Cover for the round housing under a small robot arm. Datum: the housing's axis, with z = 0 on the ledges the cover rests on.

- Housing mouth: 44 mm radius, cut flat at x = −41, 2.4 mm deep. Its six ledges, 2 mm wide, stand at 75, 105, 150, 215, 255 and 300° and reach in to 42 mm radius. Screw posts at (15.3, 9.5) and (−32, 19) end at z = −1.4.
- The arm's shoulder joint, 22 mm wide, stands through and above the cover from the flat to x = −9.9; at the cover's own level it ends at y = −9.5 on the plugs' side. Behind it a servo 12 mm wide reaches x = 8.5, and its flat lead runs up both its sides at x = 3.5, out to y = ±7.3. The cover must lift off over both.
- Four upright servo plugs at x = −6.3, y = −27.7 to −16.3; two of them are plugged in with the cover on.
- One flat lead, the elbow's, 3.3 x 1.1 mm, its plug already fitted, comes down beside the shoulder. With the cover on, it must be laid in from above, to pass under the cover and rise at those plugs.
- Battery, 42 x 25.5 mm at (−2.5, 25.2), top at z = −2.1. A 4 mm foam pad, squeezed by a quarter to a third, holds it down.
- A switch at 48°, 6.9 mm high, its back at 38.3 mm radius and centred at z = −4.9, must not slide inward. Its pins stand out of the back at mid-height.
- Hands lean on it. Yearly need: 100.

A flat plate does most of the job: 2.4 mm of PLA, filament printed face down, so the visible side is smooth and the details underneath stand up.

The slot for the shoulder is 22.8 mm wide and runs out through the flat edge, then narrows to 12.3 mm round the servo, with 15.3 mm at the servo's lead. The cover can therefore go on and off with both in place. The plugs get an opening of 20.5 x 17 mm. A 1.9 mm slit joins it to the slot, so the lead drops in sideways with its plug on. The opening's edges are broken by 0.4 mm to spare the leads.

Over the battery the underside is recessed by 0.8 mm. That leaves 2.9 mm for the 4 mm foam, a squeeze of 28%. A tongue hangs 3.9 mm down behind the switch and keeps it in its pocket.

Bosses under the two screw holes reach the lower posts and give depth for sunk heads.

Leaning hands would be too much for two places of a plain 2.4 mm plate. One is the corner between slot, slit and opening, on the flat's side of the slit. It lies 19 mm inside the line through its two ledges and hangs on the strip between opening and rim, about 12 mm wide, and 9 mm at the opening's rounded corner. At 2.4 mm, a push of 50 N there would make 950 N mm and about 65 MPa in bending and twist, and 78 MPa at the narrow place, where printed PLA breaks at about 50. So this corner and the strip are thickened underneath to 4.4 mm, within 41.5 mm radius to clear the ledges; that brings the stress down to about 28 MPa, and 38 MPa at the narrow place.

The other is the bar across the slit, between servo and opening, which is held only at its end at x = 2. A push of 50 N on its free end, 11.8 mm out, makes 590 N mm. On a root 5.85 mm wide and 2.4 mm thick that would be about 105 MPa. The bar is thickened underneath to 4.4 mm too, over 5.05 mm of its width, and the thick part runs 10 mm on past the root; that brings the root down to about 36 MPa.

The thick part keeps 0.8 mm back from the opening's edge, and 1.9 mm where the elbow's lead rises; its own edges are broken by 0.4 mm as well. Beside the opening, towards +x, the plate stays at 2.4 mm, because the battery's socket reaches up to z = −1.1 there.

The part in CadQuery (millimetres):

```python
"""Lid. Its slot is as wide as the arm: with the upper arm upright, it lifts off over battery, plugs and switch.

Heights count from the table under the arm: the ledges, z = 0 in the brief, lie at z = 42.2 here."""

import cadquery as cq

PUSH = 0.15  # a side, between printed pieces that stand still
SLIDE = 0.3  # between printed faces that pass each other
EDGE = 0.4  # broken edges and lead-ins
CLEAR_D = 2.3
SINK_D = 4.4
SERVO_W = 12
EAR_T = 2.5
SERVO_BOTTOM = -15.9
OUTLET_Z = -10.9
POCKET = SERVO_W / 2 + PUSH
WORM_MID = 19.6
DRUM_R = 48.5
DRUM_BORE_R = 44
DRUM_FLAT = -41
DECK = 44.6
LID_T = 2.4
LID_UNDER = DECK - LID_T
OPENING_AT, OPENING_SIZE, OPENING_R = (-8.2, -22), (20.5, 17), 2.5
LID_SCREWS = [(15.3, 9.5), (-32, 19)]
LID_SINK = 2.2
LID_BOSS = 1.4
LID_BOSS_D = 7
LEAD_SLIT = 1.9
RIB_W = 2
SLIT_X = -13  # where the elbow lead crosses from the lid's slot to its opening
BRACE_T, BRACE_R, BRACE_ON = 2, 41.5, 10  # thicker underneath by the opening: clear of the ledges, and this far on past it
BATTERY_SIZE = (42, 25.5, 16.5)
BATTERY_AT = (-2.5, 25.2)
BAY_ROOF = LID_UNDER + 0.8
SWITCH_PIN_PITCH = 4.7
SWITCH_R, SWITCH_ANGLE, SWITCH_Z = 38.3, 48, 37.3
SHOULDER_X = -27
SIDE = 11
PLATE_T = 3.5
INSIDE = SIDE - PLATE_T
WAY_W = 4.8


def level(z):
    return cq.Workplane("XY", origin=(0, 0, z))


def span(z, x0, x1, y0, y1):
    """A rectangle between limits."""
    return level(z).center((x0 + x1) / 2, (y0 + y1) / 2).rect(abs(x1 - x0), abs(y1 - y0))


def opening(height, play=0):
    return (
        level(LID_UNDER)
        .center(*OPENING_AT)
        .rect(*[size + 2 * play for size in OPENING_SIZE])
        .extrude(height)
        .edges("|Z")
        .fillet(OPENING_R + play)
    )


servo_back = SHOULDER_X + WORM_MID - SERVO_BOTTOM
slot_end = SHOULDER_X + WORM_MID - EAR_T + PUSH
lead_x = SHOULDER_X + WORM_MID - OUTLET_Z
opening_left, opening_right = [OPENING_AT[0] + side * OPENING_SIZE[0] / 2 for side in (-1, 1)]
brace_low, brace_high = [OPENING_AT[1] + side * (OPENING_SIZE[1] / 2 + 2 * EDGE) for side in (-1, 1)]

lid = (
    level(LID_UNDER)
    .circle(DRUM_BORE_R - PUSH)
    .extrude(LID_T)
    .cut(span(LID_UNDER, -DRUM_R, DRUM_FLAT + PUSH, -DRUM_R, DRUM_R).extrude(LID_T))
    .cut(opening(LID_T))
    .cut(span(LID_UNDER, -DRUM_R, slot_end, -SIDE - EDGE, SIDE + EDGE).extrude(LID_T))
    .cut(span(LID_UNDER, SHOULDER_X, servo_back + PUSH, -POCKET, POCKET).extrude(LID_T))  # for the shoulder servo
    .cut(level(LID_UNDER).center(lead_x, 0).rect(WAY_W, 2 * INSIDE + SLIDE).extrude(LID_T))  # its lead
)
around_opening = cq.selectors.BoxSelector(
    (opening_left - EDGE, brace_low, LID_UNDER - 1),
    (opening_right + EDGE, brace_high, DECK + 1),
    boundingbox=True,
)
lid = lid.faces("|Z").edges(around_opening).chamfer(EDGE)  # spares the leads

# braces the corner by the slit, its strip and the bar against leaning hands
brace = (
    level(LID_UNDER)
    .circle(BRACE_R)
    .extrude(-BRACE_T)
    .intersect(
        span(LID_UNDER, -DRUM_R, opening_right + BRACE_ON, -DRUM_R, -INSIDE - SLIDE / 2).extrude(-BRACE_T)
    )
    .cut(span(LID_UNDER, -DRUM_R, slot_end, -SIDE - EDGE, 0).extrude(-BRACE_T))
    .cut(opening(-BRACE_T, 2 * EDGE))
    .cut(span(LID_UNDER, OPENING_AT[0], DRUM_R, brace_low, brace_high).extrude(-BRACE_T))  # for the battery's socket
    .cut(
        span(LID_UNDER, opening_left - LEAD_SLIT, OPENING_AT[0], OPENING_AT[1], brace_high).extrude(-BRACE_T)
    )  # the elbow lead rises here
    .faces("<Z")
    .edges()
    .chamfer(EDGE)
)
bosses = level(LID_UNDER).pushPoints(LID_SCREWS).circle(LID_BOSS_D / 2).extrude(-LID_BOSS)
lid = lid.union(brace).union(bosses)
lid = lid.copyWorkplane(level(DECK)).pushPoints(LID_SCREWS).cboreHole(CLEAR_D, SINK_D, LID_SINK)

# lets the elbow lead in sideways
slit = span(
    LID_UNDER - BRACE_T, SLIT_X - LEAD_SLIT / 2, SLIT_X + LEAD_SLIT / 2, OPENING_AT[1], 0
).extrude(BRACE_T + LID_T)
battery_bay = (
    level(BAY_ROOF)
    .center(*BATTERY_AT)
    .rect(*[size + 2 * SLIDE for size in BATTERY_SIZE[:2]])
    .extrude(-LID_T)
)
# keeps the switch in its pocket
rib = (
    span(LID_UNDER, SWITCH_R - RIB_W - PUSH, SWITCH_R - PUSH, -SWITCH_PIN_PITCH, SWITCH_PIN_PITCH)
    .extrude(SWITCH_Z + 1 - LID_UNDER)
    .rotate((0, 0, 0), (0, 0, 1), SWITCH_ANGLE)
)

result = lid.cut(slit).cut(battery_bay).union(rib)
```
